- Holds a carriage down on its rail from below, on the drive side, and carries a pin for the drive line.
- Datum: carriage centre on the rail's centreline; x outward, y toward the idler.
- Two M4 screws at x = 30, y = ±17.5 clamp it and must locate it. The layers above are 50 mm long and end at x = 35.
- The rail's edge is at x = 20, with tape on the outer 9 mm of its underside.
- Fixed end plates reach out to x = 12 at this height.
- Pin: 4 mm, headed, with 4 mm left standing out below. The 0.4 mm line comes from the idler along x = 21.1 and turns round the pin's motor side to a tie on the screw at y = +17.5. The tie's loop reaches back to about y = −4.
- The pin takes 60 N toward the idler at all times, from the line's tension, and 88 N at a stall, 3.6 mm below this piece. The rail pushes down with up to 24 N.
- 20 a year, indoors.

The inner edge stops at x = 14. That leaves 2 mm to the end plates and still reaches 6 mm under the rail, all of it on tape. With the outer edge flush at 35, the strip is 21 x 50 mm, cut by laser from 6 mm plywood.

The pin stands at x = 23.3: the line's plane at 21.1 plus the pin's radius and half the line. At y = −12 it is clear of the tie's loop, and 4.6 mm of wood remains between its hole and the nearest screw hole. All three holes are drilled to 4.1 mm. The screws locate the strip, and the pin fits closely for gluing.

The pin's hole is the critical spot. At a stall, 88 N acts 6.6 mm below the sheet's mid-plane and presses the hole's lower edge with 88/24 + 6 x 581/(4 x 36) = 28 MPa. The hole runs through the full 6 mm for that reason. It should be checked for creep under the lasting 60 N, which presses the same edge with 60/24 + 6 x 396/(4 x 36) = 19 MPa.

CAD program (CadQuery, mm):

```python
"""Front keeper. Reaches under the flange, clear of the end plates, and holds the carriage down; it carries the line's pin."""

import cadquery as cq

PLY = 6
WEB_PLY = 12
M4_CLOSE = 4.1
PLATE_BACK = WEB_PLY / 2
PLATE_FRONT = PLATE_BACK + PLY
CARRIAGE_WIDTH = 70
CARRIAGE_LENGTH = 50
SCREWS_ACROSS = 60
SCREWS_ALONG = 35
KEEPER_CLEAR = 2  # from the end plates
CARRIAGE_Y = 250
FRONT_KEEPER_WIDTH = CARRIAGE_WIDTH / 2 - PLATE_FRONT - KEEPER_CLEAR
SCREW_INSET = (CARRIAGE_WIDTH - SCREWS_ACROSS) / 2
IDLER_BEARING = (8, 22, 7)
THIN_NUT_M8 = 4
WASHER_M8 = (8.4, 16, 1.6)
BEARING_X = PLATE_FRONT + WASHER_M8[2] + THIN_NUT_M8
IDLER_X = BEARING_X + IDLER_BEARING[2] / 2
LINE_D = 0.4
PIN_D = 4
LINE_ON_PIN = (PIN_D + LINE_D) / 2
PIN_X, PIN_Y = IDLER_X + LINE_ON_PIN, CARRIAGE_Y - 12


def carriage_strip(width, hole):
    """A layer under the carriage's side, with its origin midway between its two screws."""
    return (
        cq.Workplane("XY")
        .center(SCREW_INSET - width / 2, 0)
        .rect(width, CARRIAGE_LENGTH)
        .extrude(PLY)
        .faces(">Z")
        .workplane(origin=(0, 0, 0))
        .pushPoints([(0, -SCREWS_ALONG / 2), (0, SCREWS_ALONG / 2)])
        .hole(hole)
    )


keeper = (
    carriage_strip(FRONT_KEEPER_WIDTH, M4_CLOSE)
    .faces(">Z")
    .workplane(origin=(0, 0, 0))
    .pushPoints([(PIN_X - SCREWS_ACROSS / 2, PIN_Y - CARRIAGE_Y)])
    .hole(M4_CLOSE)
)

result = keeper
```
